This Roots rotor of a dry vacuum pump meshes with a three-lobed partner 70 mm away, in a ductile-iron stator split along the shafts; it turns at 6,000 rpm, takes up to 3.2 N m from its gear and runs up to 50 K hotter than the stator. From the stator's front face, chambers of 95 mm bore lie at 15–20, 34–42, 56–68, 82–101 and 142–198 mm, with 32 mm shaft holes between them. Beyond each end face come a labyrinth ring of 25 mm bore at 3.5 to 20 mm, a 6204 bearing to 34 mm, spacers to 43 mm and an M20 × 1 nut, preceded at the rear by a 14 mm wide gear hub on a 6 mm key; the front bearing fixes the rotor lengthwise, the covers leave 53 mm in front and 67 mm behind, and 1,500 are needed a year.

The lobes must pass their partner and the chamber walls without contact. Lobes keyed on singly would spend the 0.2 mm between the rotors on phase errors, so shaft and lobes are one piece, which the split stator can take. Ductile iron expands like the stator; it is turned, profiled and ground.

The lobe tips lie on a 94.8 mm circle, which leaves 0.1 mm in the bores. The 31.7 mm shaft leaves 0.15 mm in the walls.

Held at the front bearing, the rotor grows rearward: 225 × 12 × 10⁻⁶ × 50 = 0.14 mm at the last lobes. These have 0.25 mm behind them and 0.1 mm in front. The first lobes move less and have 0.08 and 0.06 mm.

Each labyrinth seat ends 0.5 mm short of the bearing, so the nut clamps the bearing against the ring and not against the shaft. Both ends stop 2 mm short of the covers.

CAD program (CadQuery, mm):

```python
"""Driven rotor."""

import math
import cadquery as cq

SPACING, BORE, GAP = 70, 95, 0.1
SHAFT_X = SPACING / 2
LOBES, LOBE_CENTRE = 3, 30
STAGE_W = (5, 8, 12, 19, 56)  # exhaust stage first; the inlet stage sweeps 0.34 L a turn, and the next one sets the torque of a pump-down
WALL_W = (15, 14, 14, 14, 41)  # the wall in front of each stage; the last holds the overflow valve
STAGES = [(sum(STAGE_W[:k]) + sum(WALL_W[:k + 1]), sum(STAGE_W[:k + 1]) + sum(WALL_W[:k + 1])) for k in range(len(STAGE_W))]
STATOR_L = STAGES[-1][1]
FACE_GAPS = [(0.06, 0.08), (0.06, 0.09), (0.06, 0.12), (0.07, 0.15), (0.1, 0.25)]  # cold, before and behind the lobes: the rotors grow rearward
LOBE_SPANS = [(front + before, rear - behind) for (front, rear), (before, behind) in zip(STAGES, FACE_GAPS)]
SHAFT_HOLE, RING_SEAT, JOURNAL_D = 32, 25, 20
SHAFT_D = SHAFT_HOLE - 3 * GAP
SLIP = 0.03
BEARING_GRIP = 0.01
RING_GRIP = 0.03
RELIEF_W, WHEEL_RELIEF, THREAD_RELIEF, CENTRE_HOLE = 2, 0.3, 0.8, 6.7  # DIN 509, DIN 76 and DIN 332
END_T = 34  # depths in an end plate count from the stator
LABYRINTH_AT = 3.5
BEARING_W = 14
BEARING_AT = END_T - BEARING_W
RING_SEAT_END = BEARING_AT - 0.5
HUB_W = 9
NUT_W = 6
GEAR_W = 14
GEAR_AT = END_T + HUB_W
GEAR_KEY = (6, 12, 3.5)
GEAR_KEY_AT = GEAR_AT + 6.5
KEYWAY_R = 0.5
NUT_SEATS = [(-GEAR_AT, -1), (STATOR_L + GEAR_AT + GEAR_W, 1)]  # along a rotor, and the way outward
THREAD_END = NUT_W + 2


def polar(radius, degrees):
    return radius * math.cos(math.radians(degrees)), radius * math.sin(math.radians(degrees))


def lobe_section(z):
    """Round lobe tips, and roots that the other rotor's tips sweep out; GAP is taken off all round."""
    quarter = 90 / LOBES
    tip = (cq.Vector(*polar(SHAFT_X, quarter)) - cq.Vector(LOBE_CENTRE, 0)).Length

    def root(turn, valley_at):
        centre = cq.Vector(*polar(SPACING, valley_at + turn)) - cq.Vector(*polar(LOBE_CENTRE, valley_at + 2 * turn))
        point = centre + (cq.Vector(*polar(SHAFT_X, valley_at + turn)) - centre).normalized() * (tip + GAP)
        return point.x, point.y

    turns = [quarter * (k / 12) * (0.3 + 0.7 * (k / 12) ** 2) for k in range(-12, 13)]
    section = cq.Workplane("XY", origin=(0, 0, z)).moveTo(*root(turns[0], 0))
    for k in range(LOBES):
        valley_at = 360 * k / LOBES
        section = (
            section
            .spline([root(turn, valley_at) for turn in turns[1:]], includeCurrent=True)
            .threePointArc(polar(BORE / 2 - GAP, valley_at + 2 * quarter), root(turns[0], valley_at + 4 * quarter))
        )
    return section.close()


def key_seat(key, shaft_d, middle):
    wide, long, deep = key
    return (
        cq.Workplane("YZ", origin=(shaft_d / 2 - deep, 0, middle))
        .slot2D(long, wide, 90)
        .extrude(deep)
        .faces("<X").edges().fillet(KEYWAY_R)
    )


def relief(radius, z, way, deep):
    """Half section of a groove that begins at z."""
    return [(radius - deep, z), (radius - deep, z + way * RELIEF_W)]


def shaft_end(face, nut, way):
    """Half section from the stator's face outward: seat of the labyrinth ring with its lead, bearing seat k5, seat of spacer and gear, thread."""
    ring, seat, slide, thread_r = (d / 2 for d in (RING_SEAT + RING_GRIP, JOURNAL_D + BEARING_GRIP, JOURNAL_D - SLIP, JOURNAL_D))
    start, collar, past = (face + way * depth for depth in (LABYRINTH_AT, RING_SEAT_END, END_T))
    run_out, end = nut - way * 0.5, nut + way * THREAD_END
    return [(SHAFT_D / 2, start), *relief(RING_SEAT / 2, start, way, WHEEL_RELIEF), (ring, start + way * RELIEF_W), (ring, collar - way * 1.5), (ring - 0.5, collar),
            *relief(thread_r, collar, way, WHEEL_RELIEF), (seat, collar + way * RELIEF_W), (seat, past), (slide, past), (slide, run_out),
            *relief(thread_r, run_out, way, THREAD_RELIEF), (thread_r, run_out + way * RELIEF_W), (thread_r, end - way * THREAD_RELIEF), (thread_r - THREAD_RELIEF, end)]


def centre_hole(z, way):
    depth = CENTRE_HOLE / 2 / math.tan(math.radians(30))
    return cq.Workplane(obj=cq.Solid.makeCone(CENTRE_HOLE / 2, 0, depth, cq.Vector(0, 0, z), cq.Vector(0, 0, way)))


# Shaft and five stages of lobes in one piece, along z from the stator's front face
front, rear = shaft_end(0, *NUT_SEATS[0]), shaft_end(STATOR_L, *NUT_SEATS[1])
nose, end = front[-1][1], rear[-1][1]
rotor = (
    cq.Workplane("XZ")
    .polyline([(0, nose), *reversed(front), *rear, (0, end)])
    .close()
    .revolve(360, (0, 0, 0), (0, 1, 0))
)
for start, stop in LOBE_SPANS:
    rotor = rotor.union(lobe_section(start).extrude(stop - start))

rotor = (
    rotor
    .cut(key_seat(GEAR_KEY, JOURNAL_D, STATOR_L + GEAR_KEY_AT))
    .cut(centre_hole(end, -1))
    .cut(centre_hole(nose, 1))
)

result = rotor
```
